Behind the front guard of a peeling machine, shutters slide sideways to close two loading arches. Between guard sheet and shutter lies a gap that a hand could follow round the shutter's edge. This part blocks it, at three places across the guard.

- The guard sheet is 2 mm stainless steel.
- A shutter runs 29 mm behind the sheet's back. Three screw heads on its front, 95 mm above the sill, stand 3.3 mm nearer and pass the two outer places. Up to 60 mm above the sill, the shutter is only a clear window, which runs 31 mm behind the sheet's back. At the middle place, a fixed wall ends 26 mm behind it instead.
- Leave no opening wider than 10 mm, and touch neither shutter nor wall.
- The arches rise 372 mm above the sill. A clear pane higher up leaves room to 392 mm.
- The guard is lifted off by hand with this part on it.
- Wet, washed daily; no crevice that can't be rinsed.
- 75 a year.

A plain upright strip on the guard's back does the job, and comes away with the guard. It stands 22 mm off the sheet, which leaves 7 mm to the shutter, 9 mm to its window, 3.7 mm to its screw heads and 4 mm to the fixed wall. All are under the 10 mm limit, but at the window no more than 1 mm is left for the errors of a welded guard, and at the strip's lower corner only 0.4 mm, so both must be gauged with the guard in place. One width serves all three places.

The strip is 388 mm long. It starts 2 mm above the sill, so that water drains under it, and ends 18 mm above the top of the arch, just short of the pane's limit.

It is laser-cut from 2 mm stainless 304, the same thickness as the guard, so the two weld evenly. It has no fold: a foot flange would trap juice against the sheet, and a 22 mm strip welded along its edge is stiff enough to stop a hand.

Square corners and sharp laser-cut edges could cut whoever lifts or washes the guard. So the upper free corner is rounded to 5 mm and the lower one to 2 mm, and the free edges are deburred to about 0.3 mm after cutting. The upper rounding starts 13 mm above the arch, so the strip keeps its full width all the way past it. At the lower corner, 2 mm leaves an opening of 9.6 mm between strip, sill and window; 5 mm would make it 10.3 mm, over the limit.

The part in build123d (millimetres):

```python
"""Closing rib. Stands on the guard's back at y = 0, and shuts the gap to a shutter's trailing edge or to the fixed wall.
x is the height above the floor; the sill's top lies at 1330."""

from build123d import *

SHEET = 2
STRIP_T = 22
STRIP_Z = (1332, 1662)
RIB_TOP = 1720
FOOT_R, TOP_R = 2, 5  # of the free corners; 5 at the foot would open more than 10 to the shutter's window


def block(x, y, z, radius=0, mode=Mode.ADD):
    """A block between pairs of coordinates, its upright corners rounded."""
    with BuildSketch(Plane.XY.offset(min(z))) as plan:
        with Locations((sum(x) / 2, sum(y) / 2)):
            Rectangle(abs(x[1] - x[0]), abs(y[1] - y[0]))
        if radius:
            fillet(plan.vertices(), radius)
    extrude(plan.sketch, abs(z[1] - z[0]), mode=mode)


def span(size, middle=0):
    return (middle - size / 2, middle + size / 2)


with BuildPart() as rib:
    block((STRIP_Z[0], RIB_TOP), (0, STRIP_T), span(SHEET))
    for end, radius in ((0, FOOT_R), (-1, TOP_R)):  # the free edges are deburred to about 0.3 after cutting
        fillet(rib.edges().filter_by(Axis.Z).group_by(Axis.Y)[-1].sort_by(Axis.X)[end], radius)

result = rib.part
```
